Design the body that guides a forging gripper's two jaws at the end of its tube. Positions run forward from a 26 mm ring on which the body stands. The tube's 21.4 mm end reaches to 28.5 mm, with a 3 mm keyway below; a hollow M18 screw, its head 21.2 mm across, bears at 32 mm and draws the body on. Two M2.5 lock screws at 2.5 mm bear on flats at the tube's sides. Each jaw is 21.8 mm thick and 33.5 mm deep with its back at 46 mm, and slides 8.2 mm inward from 62 mm off centre. Its three ribs per face, at 51.5, 60 and 68.5 mm, are 4.3 mm wide at the root and 2.8 mm high, with 15° flanks; the rearmost runs out to the jaw's back. A grease pocket across the ribs stands 36.8 mm off centre when the jaws are shut. A wedge 49 × 15 mm moves between 38.5 and 72 mm and pulls the jaws at about 50 mm. A cross-shaped cover, 42 × 21.8 mm and 27 × 34 mm, closes the front between the jaws, its face at 77 mm, and is held by four M2.5 screws. The billet pushes each finger outward with up to 1,400 N at 134.5 mm. The body must pass an opening 50 mm high, shed scale, take grease weekly and stand 200 °C. Annual need is 300.

The guide decides this part. With the jaws shut, about 45 mm of rib is engaged. The flank pressure grows from the middle of this length to its ends, so its two resultants stand about 30 mm apart, and the billet's push puts roughly 1,400 × 84/30 = 3.9 kN on the groove flanks towards each end. I mill the body from tempered 42CrMo4. The grooves run straight through the 108 mm width, so they can be broached, and are then hardened. Nickel goes on the outside only, since plating would flake in the guide.

At 108 mm the shut jaws end flush. Height is 40.5 mm including 2.5 mm of fins on top. The fin slots stop 2.6 mm above the rib grooves.

The neck starts at 26 mm to match the ring and flares on a 44 mm radius into the block. Its 21.5 mm bore ends at a 3 mm wall, which the hollow screw clamps towards the tube. A dowel hole sets the angle.

The wedge's room is 64 × 17 mm, lower than the jaws, so it leaves the grooves whole. Two 6 mm drains empty it, and two M4 nipple holes feed grease between the grooves. The tap drills of the four cover screws do break into the front grooves, so these screws may go no deeper than 4 mm below the cover's seat, or they would catch the ribs.

CAD program (build123d, mm):

```python
"""Head, with Z forward and Y up. Z = 0 is the block's back face, 35 mm ahead of the ring on which the neck stands."""

from math import radians, sqrt, tan
from build123d import *

M2_5 = (2.5, 0.45)
M3 = (3, 0.5)
M4 = (4, 0.7)
M5 = (5, 0.8)
M6 = (6, 1)
PORT_THREAD = (9.73, 0.907)  # G1/8, ISO 228
NOSE_THREAD = (32, 1.5)
NECK_THREAD = (18, 1)
TAP_DRILL = {M2_5: 2.05, M3: 2.5, M4: 3.3, M5: 4.2, M6: 5, PORT_THREAD: 8.8, NOSE_THREAD: 30.5, NECK_THREAD: 17}
LEAD, SMALL_LEAD = 0.5, 0.3  # lead-ins on bores and shaft ends
STROKE = 17.5
RAMP_ANGLE = 25  # the wedge's ramps to the tube's axis
RAMP = tan(radians(RAMP_ANGLE))
JAW_TRAVEL = STROKE * RAMP
DOWEL_PRESS_D = 2.98
NECK_PILOT_D = 21.5
NECK_D = 26
NECK_L, NECK_FLARE_L, NECK_FLARE_R = 35, 31, 44
HEAD_W, HEAD_L, HEAD_T, FIN_H = 108, 42, 38, 2.5
HEAD_TOP = HEAD_T / 2 + FIN_H
BACK_W, BACK_STEP, BACK_R, HEAD_R = 82, 4, 2, 4
BROW, BROW_W, BROW_FADE = 3.5, 72, 14  # the chamfer along the fins' front ends, and the angle at which it runs out
FIN_SLOTS_X, FIN_SLOT_W, FIN_SLOT_Z, FIN_SLOT_Y, FIN_SLOT_R = (17.5, 33.5), 7.5, 5.5, 16.5, 3.2
TRAY_W, TRAY_Z, TRAY_Y, TRAY_R = 17, 7, 19.5, 3.5
DIMPLE_W, DIMPLE_L, DIMPLE_Y, DIMPLE_Z, DIMPLE_R = 12, 15, 12.5, -18, 2
SCALLOP_D, SCALLOP_X, SCALLOP_Z = 9, 18.5, -4
NECK_LOCK_Z = -32.5
NECK_WALL_Z, NECK_WALL_T, NECK_HOLE_D = -6, 3, 18.2  # the hollow screw's seat and pilot
NECK_KEY_Z = -8.5
WEDGE_ROOM_W, WEDGE_ROOM_H, WEDGE_ROOM_Z, WEDGE_ROOM_R = 64, 17, 2, 6.5
DRAIN_D, DRAIN_X, DRAIN_Z = 6, 23, 6  # fines and spent paste fall out of the wedge's room
PASTE_X = 45
NIPPLE_TAP = 4.6
NIPPLE_DRILL, NIPPLE_WAY_D = 5.7, 2  # only a narrow way goes on through the land between two grooves of the guide
JAW_T, GUIDE_Z = 22, 11
RIB_Z, RIB_PITCH, RIB_W, RIB_H, RIB_ANGLE, RIB_TIP_GAP = 5.5, 8.5, 4.5, 2.7, 15, 0.2
GUIDE_FLOOR_GAP = 0.2
COVER_W, COVER_TAB_W, COVER_H, COVER_R = 42, 27, 34, 2.5
COVER_TAB_T = 2.5
COVER_PLAY = 0.1
COVER_NOOK_R = 2
COVER_TAP = 4.4
COVER_SCREW_X, COVER_SCREW_Y = 10, 13.7
CORNERS = ((1, 1), (-1, 1), (-1, -1), (1, -1))
COVER_SCREWS = [(sx * COVER_SCREW_X, sy * COVER_SCREW_Y) for sx, sy in CORNERS]
FIN_SLOTS = sorted(side * x for side in (1, -1) for x in FIN_SLOTS_X)
DOWN = (Align.CENTER, Align.CENTER, Align.MAX)
DOWNWARD = Rot(90, 0, 0)
NEAR = Rot(0, 90, 0)
FAR = Rot(0, -90, 0)


def outline(corners, plane=Plane.XY):
    """A sketch from its corners as (u, v), or (u, v, radius) where they are rounded."""
    with BuildSketch(plane) as sketch:
        Polygon(*[corner[:2] for corner in corners], align=None)
        for u, v, radius in [corner for corner in corners if len(corner) == 3]:
            fillet(sketch.vertices().sort_by_distance((u, v, 0))[0], radius)
    return sketch.sketch


def half_section(profile):
    """The sketch to revolve about Z, from its corners as (diameter, z), or (diameter, z, radius) where they are rounded."""
    return outline([(d / 2, *rest) for d, *rest in profile], Plane.XZ)


def mirrored(half):
    """The whole outline, from the corners of its half on the side of +u."""
    return [*half, *[(-corner[0], *corner[1:]) for corner in reversed(half)]]


def drilled(d, depth, lead=0):
    """A hole below each current location, with a lead-in at its mouth."""
    Cylinder(d / 2, depth, align=DOWN, mode=Mode.SUBTRACT)
    if lead:
        Cone(d / 2, d / 2 + lead, lead, align=DOWN, mode=Mode.SUBTRACT)


def drill_depth(thread, depth):
    return depth + 3 * thread[1]


def tapped(thread, depth, core_depth=None):
    """A blind tapped hole below each current location."""
    drilled(thread[0], depth)
    drilled(TAP_DRILL[thread], core_depth or drill_depth(thread, depth))


NECK_ROOT_D = NECK_D + 2 * (NECK_FLARE_R - sqrt(NECK_FLARE_R**2 - NECK_FLARE_L**2))
HOLLOW_SEAT_Z = NECK_WALL_Z + NECK_WALL_T
NECK_INSIDE = [(NECK_PILOT_D + 2 * SMALL_LEAD, -NECK_L), (NECK_PILOT_D, SMALL_LEAD - NECK_L), (NECK_PILOT_D, NECK_WALL_Z), (NECK_HOLE_D, NECK_WALL_Z), (NECK_HOLE_D, HOLLOW_SEAT_Z)]
HEAD_PLAN = mirrored([(BACK_W / 2, 0, BACK_R), (BACK_W / 2, BACK_STEP), (HEAD_W / 2, BACK_STEP, HEAD_R), (HEAD_W / 2, HEAD_L)])
BROW_RUN_OUT = (HEAD_W - BROW_W) / 2 * tan(radians(BROW_FADE))
COVER_WING_H = JAW_T - 2 * COVER_PLAY
RIB_FLANK = tan(radians(RIB_ANGLE))
RIBS_Z = [RIB_Z + k * RIB_PITCH for k in range(3)]
NIPPLES = [(side * (PASTE_X - JAW_TRAVEL), GUIDE_Z + RIBS_Z[1] + RIB_PITCH / 2) for side in (1, -1)]
DRAINS = [(side * DRAIN_X, DRAIN_Z) for side in (1, -1)]


def guide_section(play, height, back, front):
    """The section of a jaw or of its channel, as (y, z) from the jaw's back."""
    root, tip, half = JAW_T / 2 - play, JAW_T / 2 + height, []
    for z in RIBS_Z:
        wide = RIB_W / 2 - play
        narrow = wide - (tip - root) * RIB_FLANK
        half += [(root, z - wide), (tip, z - narrow), (tip, z + narrow), (root, z + wide)]
    return mirrored([(tip, back), *half[2:], (root, front)])


CHANNEL = guide_section(0, RIB_H + RIB_TIP_GAP, -GUIDE_FLOOR_GAP, HEAD_L - GUIDE_Z)


def cover_plan(play):
    """The cross-shaped outline of the cover, or of its seat."""
    tab_x, tab_y, wing_y = COVER_TAB_W / 2 + play, COVER_H / 2 + play, COVER_WING_H / 2 + play
    quarter = [(COVER_W / 2, wing_y), (tab_x, wing_y, COVER_NOOK_R - play), (tab_x, tab_y, COVER_R + play)]
    return mirrored([*[(x, -y, *radius) for x, y, *radius in reversed(quarter)], *quarter])


def brow_edge(rise):
    """The plan of what the front chamfer takes away, so far above its foot."""
    return mirrored([(BROW_W / 2, HEAD_L - rise), (HEAD_W / 2, HEAD_L - rise + BROW_RUN_OUT), (HEAD_W / 2, 2 * HEAD_L)])


def dimple_room():
    with BuildPart() as room:
        with BuildSketch(Plane.XZ.offset(-DIMPLE_Y)):
            with Locations((0, DIMPLE_Z)):
                SlotOverall(DIMPLE_L, DIMPLE_W, rotation=90)
        extrude(amount=-HEAD_TOP)
        fillet(room.edges().group_by(Axis.Y)[0], DIMPLE_R)
    return room.part


def channel_mouth(side, lead):
    """The channel's outline at one end of the head, widened by lead."""
    with BuildSketch(Plane.YZ.offset(side * (HEAD_W / 2 - LEAD + lead))) as mouth:
        Polygon(*[(y, GUIDE_Z + z) for y, z in CHANNEL], align=None)
        if lead:
            offset(amount=lead, kind=Kind.INTERSECTION)
    return mouth.sketch


dimple = dimple_room()
with BuildPart() as head:
    extrude(outline(HEAD_PLAN, Plane.XZ), HEAD_T, both=True)
    with BuildSketch(Plane.XZ):
        with BuildLine():
            Polyline((NECK_ROOT_D / 2, 0), (0, 0), (0, -NECK_L), (NECK_D / 2 - SMALL_LEAD, -NECK_L), (NECK_D / 2, SMALL_LEAD - NECK_L), (NECK_D / 2, -NECK_FLARE_L))
            TangentArc((NECK_D / 2, -NECK_FLARE_L), (NECK_ROOT_D / 2, 0), tangent=(0, 1))
        make_face()
    revolve(axis=Axis.Z)
    with Locations((0, FIN_H / 2, 0)):
        Box(2 * HEAD_W, HEAD_T + FIN_H, HEAD_W, mode=Mode.INTERSECT)
    # cooling fins
    loft([outline(brow_edge(rise), Plane.XZ.offset(BROW - HEAD_TOP - rise)) for rise in (0, 2 * BROW)], ruled=True, mode=Mode.SUBTRACT)
    with BuildSketch(Plane.XZ.offset(-FIN_SLOT_Y)):
        with Locations(*[(x, FIN_SLOT_Z) for x in FIN_SLOTS]):
            RectangleRounded(FIN_SLOT_W, HEAD_L, FIN_SLOT_R, align=(Align.CENTER, Align.MIN))
    extrude(amount=-HEAD_TOP, mode=Mode.SUBTRACT)
    with BuildSketch(Plane.XZ.offset(-TRAY_Y)):
        with Locations((0, TRAY_Z)):
            RectangleRounded(TRAY_W, HEAD_L, TRAY_R, align=(Align.CENTER, Align.MIN))
    extrude(amount=-HEAD_TOP, mode=Mode.SUBTRACT)
    # neck
    add(dimple, mode=Mode.SUBTRACT)
    with Locations((SCALLOP_X, 0, SCALLOP_Z), (-SCALLOP_X, 0, SCALLOP_Z)):
        drilled(SCALLOP_D, NECK_L)
    revolve(half_section([(0, -NECK_L), *NECK_INSIDE, (NECK_PILOT_D, HOLLOW_SEAT_Z), (NECK_PILOT_D, GUIDE_Z), (0, GUIDE_Z)]), Axis.Z, mode=Mode.SUBTRACT)
    with Locations(Pos(0, -HEAD_T / 2, NECK_KEY_Z) * DOWNWARD):
        drilled(DOWEL_PRESS_D, HEAD_T / 2, SMALL_LEAD)
    with Locations(Pos(NECK_D / 2, 0, NECK_LOCK_Z) * NEAR, Pos(-NECK_D / 2, 0, NECK_LOCK_Z) * FAR):
        drilled(M2_5[0], NECK_D / 2)
    # jaw guide, wedge room and cover seat
    extrude(outline([(y, GUIDE_Z + z) for y, z in CHANNEL], Plane.YZ), HEAD_W, both=True, mode=Mode.SUBTRACT)
    for side in (1, -1):
        loft([channel_mouth(side, lead) for lead in (0, LEAD)], ruled=True, mode=Mode.SUBTRACT)
    with BuildSketch(Plane.XY.offset(WEDGE_ROOM_Z)):
        RectangleRounded(WEDGE_ROOM_W, WEDGE_ROOM_H, WEDGE_ROOM_R)
    extrude(amount=HEAD_L, mode=Mode.SUBTRACT)
    extrude(outline(cover_plan(COVER_PLAY), Plane.XY.offset(HEAD_L)), COVER_TAB_T, dir=(0, 0, -1), mode=Mode.SUBTRACT)
    with Locations(*[(x, y, HEAD_L - COVER_TAB_T) for x, y in COVER_SCREWS]):
        tapped(M2_5, COVER_TAP)
    # underside
    with Locations(*[Pos(x, -HEAD_T / 2, z) * DOWNWARD for x, z in NIPPLES]):
        tapped(M4, NIPPLE_TAP, NIPPLE_DRILL)
        drilled(NIPPLE_WAY_D, HEAD_T / 2)
    with Locations(*[Pos(x, -HEAD_T / 2, z) * DOWNWARD for x, z in DRAINS]):
        drilled(DRAIN_D, HEAD_T / 2)

result = head.part
```
